Mitre gears mesh well only at the right distance from the point where their axes cross. In our robot's wrist each gear sits on a 10 mm shaft, and an end screw pulls it back toward a ball bearing. Something has to fill the space between them.

From the crossing point, the gear's back face must stand at 28 mm, and the bearing's inner ring begins at 31 mm. That ring is about 12.9 mm across at its edge. A retaining ring with a 16.2 mm opening lies round the same space and stands still, while shaft, gear and this part turn. The M4 end screw can pull with 7 kN. Grease all round; two gears per robot, 1,200 pieces a year.

The gap is 31 − 28 = 3 mm, and that length is what places the gear. A ring turned from C45 and parted off in the same chucking has parallel faces, so the gear isn't tilted when the screw pulls it tight.

The bore is 10.05 mm, to slide on the shaft. The outside is 12.5 mm: just inside the edge of the bearing's inner ring, so the shim can't rub on the outer ring, and nearly 2 mm clear of the retaining ring all round.

That leaves a face of 43 mm². At 7 kN it carries about 160 MPa, which C45 takes without setting. Plastic or soft brass could yield there, and the gear would creep out of mesh. If a pair of gears runs tight or loose, a ring of another length corrects it without touching gear or shaft.

The model, in OpenSCAD:

```openscad
// Mitre shim. It stands on z = 0, the gear's back face, 28 mm from the point where the axes cross; z points to the bearing.

$fn = 96;

MITRE_BACK = 28;
WRIST_HALF = 33;
TRUNNION_LONG = 17;
SHAFT_BEARING = [10, 19, 5];
SHAFT_COLLAR = [12.5, 7];
TRUNNION_LIP = [16.5, 2];

eps = 0.01;

// Where the shaft's two bearings begin, counted outward from WRIST_HALF, which is 33 mm from the point where the axes cross.
function trunnion_stack() =
    let (outer = TRUNNION_LONG - TRUNNION_LIP[1] - SHAFT_BEARING[2])
    [outer - SHAFT_COLLAR[1] - SHAFT_BEARING[2], outer];

MITRE_SHIM = [SHAFT_COLLAR[0], SHAFT_BEARING[0] + 0.05, WRIST_HALF + trunnion_stack()[0] - MITRE_BACK];  // its length sets a mitre gear's mounting distance

module spacer(d, inside, long) {
    difference() {
        cylinder(d = d, h = long);
        translate([0, 0, -eps])
            cylinder(d = inside, h = long + 2 * eps);
    }
}

spacer(MITRE_SHIM[0], MITRE_SHIM[1], MITRE_SHIM[2]);
```
